This gear turns a joint of a water cannon and holds it against wind and knocks. Two per cannon, 120 a year.

Datum: the joint's axis; heights from the housing's foot.
- Worm: hardened steel, one right-hand start, module 2, pitch diameter 28 mm, outside 32 mm. Its axis is 80 mm away at height 32. Ratio 66:1.
- Torque 105 N m, peak 145 N m; 9°/s, greased.
- Hollow shaft: 90 mm, with a 6 mm key from height 23 to 48 whose outer face is 47.5 mm from the axis. The wheel slides on over a bearing seat of the same 90 mm.
- Bearings' inner rings end at height 20 and begin at 51; they are 98 mm across, and the wheel keeps them apart.
- Chamber: 140 mm bore.
- End stops at ±46°: a notch in a fixed ring, 116 to 132 mm in diameter, from height 42.5 up. At each limit its flank lies 10 mm beyond the wheel's centre line, parallel to it. The notch's middle lies opposite the worm; with the joint at mid-range, the key lies 90° counterclockwise from there, seen from above.

Bronze runs well on hardened steel, so the wheel is phosphor bronze, turned from cast tube. It has 66 teeth on a 132 mm pitch circle and a 16 mm face. The rim is throated: the teeth wrap the worm and touch it along lines. I estimate 250 MPa of contact stress at 105 N m, still to be tested. A hob for this one worm isn't worth buying for 120 wheels, so the gaps are milled.

The hub runs from height 20 to 51 and is the spacer between the bearings. At 97 to 97.5 mm it touches only their inner rings. The bore is 90.1 mm, to pass the bearing seat.

A broached keyway leaves under 1 mm of hub outside the rim, so I count only 14 mm of key under the rim: 145 N m/46.3 mm = 3.1 kN, or 91 MPa.

A dog 20 mm wide stands on the rim and meets the notch at ±46°, with about 60 MPa on its flank at peak torque.

The model, in CadQuery:

```python
"""Worm wheel. Throated: the teeth wrap the worm and bear on it along lines, with 250 MPa at the rated torque (ISO 14521)."""

from math import asin, atan2, cos, degrees, dist, pi, radians, sin, sqrt, tan
import cadquery as cq

SIDES = (-1, 1)  # right, left
SWIVEL_H = 60
MODULE, TEETH, WORM_PD, BACKLASH, FACE_W = 2, 66, 28, 0.2, 16
WORM_Y = (MODULE * TEETH + WORM_PD) / 2
WORM_Z = 32
LEAD = pi * MODULE  # 4.1 deg: the worm locks itself


def polar(r, angle):
    return r * cos(radians(angle)), r * sin(radians(angle))


def turned(profile):
    """A turned solid from a profile of (diameter, z)."""
    return cq.Workplane("XZ").polyline([(d / 2, z) for d, z in profile]).close().revolve(360, (0, 0), (0, 1))


LOWER_BEARING = 7
UPPER_BEARING = 51
SPINDLE_NECK = 97
DOG_D = 126
DOG_W = 20
DOG_TOP = UPPER_BEARING - 1
DOG_FILLET = 6.5
WHEEL_BORE, WHEEL_HUB, WHEEL_TIP, THROAT_R = 90.1, 97.5, MODULE * (TEETH + 3), WORM_PD / 2 - MODULE  # the bore slides over the lower bearing's seat
RIM_LOW, RIM_HIGH = WORM_Z - FACE_W / 2, WORM_Z + FACE_W / 2
KEY_TOP = 47.8
FLANK = tan(radians(20))
PITCH_R, ROOT_ARC = MODULE * TEETH / 2, WORM_PD / 2 + 1.25 * MODULE  # the wheel's root wraps the worm, at the tip clearance


def wheel_root(h):
    """The root's radius, h above the worm's axis."""
    return WORM_Y - sqrt(ROOT_ARC ** 2 - h ** 2)


def flank_point(h, way, level):
    """Radius, and angle from the tooth's middle, where the thread's section h above the worm's axis touches the wheel; level: how far that point of the thread runs from the wheel's axis."""
    r, lead = dist((h, level), (0, WORM_Y)), LEAD / (2 * pi)
    along = way * (LEAD / 4 - BACKLASH / 2 + (r - WORM_PD / 2) * FLANK) + lead * asin(h / r)
    touch = (level - PITCH_R) / (way * FLANK * (WORM_Y - level) / r - lead * h / r ** 2)
    return dist((touch, level), (0, 0)), degrees(atan2(touch, level) - (touch - along) / PITCH_R)


def flank_points(h, way):
    """Foot, middle and tip of a flank; it runs on down to the root."""
    foot, tip = wheel_root(h), WHEEL_TIP / 2 - 0.3
    for _ in range(6):
        foot -= flank_point(h, way, foot)[0] - wheel_root(h)
    return [flank_point(h, way, level) for level in (foot, (foot + tip) / 2, tip)]


def gear_section(h):
    """What the thread leaves of the wheel as the two roll; a tooth is centred on +y at the worm's height."""
    step = 360 / TEETH
    rising, falling = (flank_points(h, way)[::-way] for way in SIDES)
    floor = [falling[-1], (rising[0][0], rising[0][1] + step)]
    return cq.Wire.assembleEdges([
        cq.Edge.makeSpline([cq.Vector(*polar(r, 90 + k * step + angle), WORM_Z + h) for r, angle in run], parameters=list(range(len(run))))
        for k in range(TEETH) for run in (rising, [rising[-1], falling[0]], falling, floor)])


def hub():
    """The hub with its dog, which points along -y."""
    height, reach = DOG_TOP - RIM_HIGH, sqrt(DOG_D ** 2 - DOG_W ** 2) / 2
    plane = cq.Workplane("XY", origin=(0, 0, RIM_HIGH))
    dog = plane.center(0, -reach / 2).rect(DOG_W, reach).extrude(height)
    return (
        plane.circle(WHEEL_HUB / 2).extrude(height)
        .union(dog)
        .edges("|Z").filter(lambda e: -WHEEL_HUB / 2 < e.Center().y < -1)
        .fillet(DOG_FILLET)
    )


tip_r = WHEEL_TIP / 2
throat_h = sqrt(THROAT_R ** 2 - (WORM_Y - tip_r) ** 2)
throat = (
    cq.Workplane("XZ")
    .moveTo(tip_r, RIM_LOW - 1)
    .lineTo(WORM_Y, RIM_LOW - 1)
    .lineTo(WORM_Y, RIM_HIGH + 1)
    .lineTo(tip_r, RIM_HIGH + 1)
    .lineTo(tip_r, WORM_Z + throat_h)
    .threePointArc((WORM_Y - THROAT_R, WORM_Z), (tip_r, WORM_Z - throat_h))
    .close()
    .revolve(360, (0, 0), (0, 1))
)

low = LOWER_BEARING + 13
body = turned([(0, low), (WHEEL_HUB, low), (WHEEL_HUB, WORM_Z), (SPINDLE_NECK, WORM_Z), (SPINDLE_NECK, UPPER_BEARING), (0, UPPER_BEARING)])
bore = turned([(0, low), (WHEEL_BORE + 1, low), (WHEEL_BORE, low + 0.5), (WHEEL_BORE, UPPER_BEARING - 0.5), (WHEEL_BORE + 1, UPPER_BEARING), (0, UPPER_BEARING)])
keyway = cq.Workplane("XY").box(KEY_TOP, 6, SWIVEL_H, centered=(False, True, False))

wheel = (
    cq.Workplane(obj=cq.Solid.makeLoft([gear_section(k * FACE_W / 4) for k in range(-2, 3)]))
    .cut(throat)
    .union(hub())
    .union(body)
    .cut(bore)
    .cut(keyway)
)

result = wheel
```
